Inside an ROV's gripper a motor turns a screw, and this nut changes the turning into a push or pull on a rod. Datum: the front end of the guide bore, positive aft, jaws closed.

- Guide bore: 14 mm, from 0 to 34 mm, aluminium.
- Lead screw: stainless, M8 x 1.25, its tip at 23 mm.
- Push rod: 8 mm, from the front, ending at 19.8 mm. A 3 mm cross hole, vertical, lies 4 mm from its end.
- A fixed 3 mm dowel at 21 mm points in from the side and ends 5.7 mm from the axis. It must stop the nut from turning.
- Stroke: 9.7 mm forward. A 2 mm rubber ring between the nut and the bore's front end cushions it.
- A turning locknut begins at 44.5 mm.
- Force: 720 N. Screw torque: 0.6 N m, 0.9 at most.
- Dry, greased once. 60 a year.

The nut slides, carries a thread under load and runs on stainless steel, so I turn it from phosphor bronze. It is 13.9 mm across, which leaves 0.1 mm in the guide, and 30 mm long. Closed, its back end stays 2.7 mm off the locknut.

The M8 thread is cut from behind. With the jaws fully open only 9.1 mm of the screw is still engaged, about seven turns. They share 720 N at roughly 6.5 MPa, low enough for slow running.

The rod enters a bored socket of 8.02 mm from the front. A 3 mm pin through both carries the pull in double shear: 720 / 14.1 = 51 MPa.

A milled keyway, 3.2 mm wide and 18 mm long, rides on the dowel. It leaves over 2 mm beyond each end of the stroke, so the dowel never becomes the stop. At 0.6 N m the dowel takes about 100 N.

CAD program (CadQuery, mm):

```python
"""Drive nut. z runs aft along its axis. The guide bore's front end is at z = 18, and the nut is drawn 0.8 mm forward of its place with the jaws closed."""

import cadquery as cq

ROD_D = 8
NUT_Z = (29, 59)
KEY_Z = 39
ROD_Z = (-22, 37)
ROD_PIN = 3
NUT_PIN_Z = 33
NUT_D, ROD_SOCKET = 13.9, ROD_D + 0.02
NUT_THREAD = 8  # M8, at its major diameter
KEYWAY = (KEY_Z + 4, 18, 3.2, 5.5)  # middle, length, width, floor

# turned body
nut = (
    cq.Workplane("XY", origin=(0, 0, NUT_Z[0]))
    .circle(NUT_D / 2)
    .extrude(NUT_Z[1] - NUT_Z[0])
    .faces("<Z").chamfer(0.4)
    .faces(">Z").chamfer(0.5)
)

# thread from the aft end, rod socket from the front
nut = (
    nut.faces(">Z").workplane().hole(NUT_THREAD)
    .faces("<Z").workplane().hole(ROD_SOCKET, ROD_Z[1] + 2 - NUT_Z[0])
    .faces("<Z").edges(cq.selectors.RadiusNthSelector(0)).chamfer(0.3)
)

# cross hole for the rod's pin
pin_hole = (
    cq.Workplane("XZ", origin=(0, 0, NUT_PIN_Z))
    .circle(ROD_PIN / 2)
    .extrude(NUT_D, both=True)
)

keyway = (
    cq.Workplane("YZ", origin=(KEYWAY[3], 0, KEYWAY[0]))
    .slot2D(KEYWAY[1], KEYWAY[2], 90)
    .extrude(3)
)

result = nut.cut(pin_hole).cut(keyway)
```
